Four of these hold the thin skins of a drone's tailplane apart and in shape; its section is NACA 0012 with a 180 mm chord, thickened steadily from nothing at the leading edge to 2 mm at the trailing edge, and each skin is 0.48 mm thick. Measured back from the leading edge on the chord line, a 12 mm carbon tube runs across the tail at 17 mm, a flat plywood spar that carries the elevator's hinges has its front face at 102 mm, and up to two 2.5 mm cables cross between 60 and 63 mm. Each one carries only its share of a small air load, about 0.55 kPa at 30 m/s, and 160 are needed a year.

The rib is flat and lightly loaded, so it is laser-cut from 3 mm plywood.

At the carbon tube the tail is so thin that a closed hole would leave under 2 mm of plywood above and below, which would break in handling. The rib therefore ends 3 mm behind the tube's centre and cups its rear with a round recess about 3 mm deep. That still locates the rib and gives a glue joint.

From there it runs back to 0.1 mm short of the elevator's spar, about 82 mm in all. Its edges follow the section, less the skin and a 0.1 mm glue line.

A slot of 50 x 10 mm, centred 60 mm behind the leading edge, lets the cables through and takes out weight. About 5 mm of plywood stays above and below it.

The part in build123d (millimetres):

```python
"""Tail rib. y runs aft along the chord line from an origin 54 mm behind the leading edge, and z is up."""

import math
from collections import namedtuple
from itertools import pairwise
from build123d import *

BOND = 0.1
THIN_PLY = 3
Foil = namedtuple("Foil", "thick camber")
TAIL_FOIL = Foil(0.12, 0)
FOIL_POLES = ((0, 0, 0, 1, 0), (0, 0.25, 0, 1, 1.4), (1 / 15, 0.44, 0.12, -0.7, 0.9), (0.2, 0.66, 1.5, 0, 1), (0.4, 0.54, 1.12, 0, 1),
              (2 / 3, 0.4, 1.12, 0, 1), (1, 0, 0, 0, 1))
SPAR_AT, EDGE, SKIN = 0.3, 2, 0.48  # share of the chord ahead of the origin; trailing edge; formed skin
CORE = SKIN + BOND
COVE = 15
TAIL_CHORD = 180
TAIL_HINGE = 66
TAIL_SPAR = (12, 0.5)
TAIL_SPAR_Y = -37
CORNER_LEAD_Y = 6
FAR = 1200  # beyond any piece
CUT = Mode.SUBTRACT


def foil_poles(foil, chord, side, wall=0, reach=1):
    """Poles of the upper (side 1) or lower surface, a wall's thickness inside, over that share of the chord."""
    poles = [Vector(0, (s - SPAR_AT) * chord + aft * wall, chord * (side * t * foil.thick + c * foil.camber) + side * (s * EDGE / 2 - inward * wall))
             for s, t, c, aft, inward in FOIL_POLES]
    kept = []
    while poles:
        kept.append(poles[0])
        poles = [a + (b - a) * math.sqrt(reach) for a, b in pairwise(poles)]
    return kept


def foil_wire(foil, chord, x=0, wall=0, reach=1, slant=0, shift=(0, 0)):
    upper, lower = ([p + Vector(x + slant * p.Z, *shift) for p in foil_poles(foil, chord, side, wall, reach)] for side in (1, -1))
    return Wire([Edge.make_bezier(*upper), Edge.make_line(upper[-1], lower[-1]), Edge.make_bezier(*lower[::-1])])


def foil_face(foil, chord, wall, reach):
    """The section, laid flat for a sketch on Plane.YZ."""
    face = Plane.YZ.to_local_coords(Face(foil_wire(foil, chord, 0, wall, reach)))
    return face if face.normal_at().Z > 0 else -face


TAIL_RIB_REACH = SPAR_AT + (TAIL_HINGE - COVE - THIN_PLY - BOND) / TAIL_CHORD

with BuildPart() as rib:
    with BuildSketch(Plane.YZ):
        add(foil_face(TAIL_FOIL, TAIL_CHORD, CORE, TAIL_RIB_REACH))
        with Locations((TAIL_SPAR_Y, 0)):
            Circle(TAIL_SPAR[0] / 2 + BOND, mode=CUT)
        with Locations((TAIL_SPAR_Y + 3, 0)):
            Rectangle(FAR, FAR, align=(Align.MAX, Align.CENTER), mode=CUT)
        with Locations((CORNER_LEAD_Y, 0)):
            SlotOverall(50, 10, mode=CUT)
    extrude(amount=THIN_PLY / 2, both=True)

result = rib.part
```
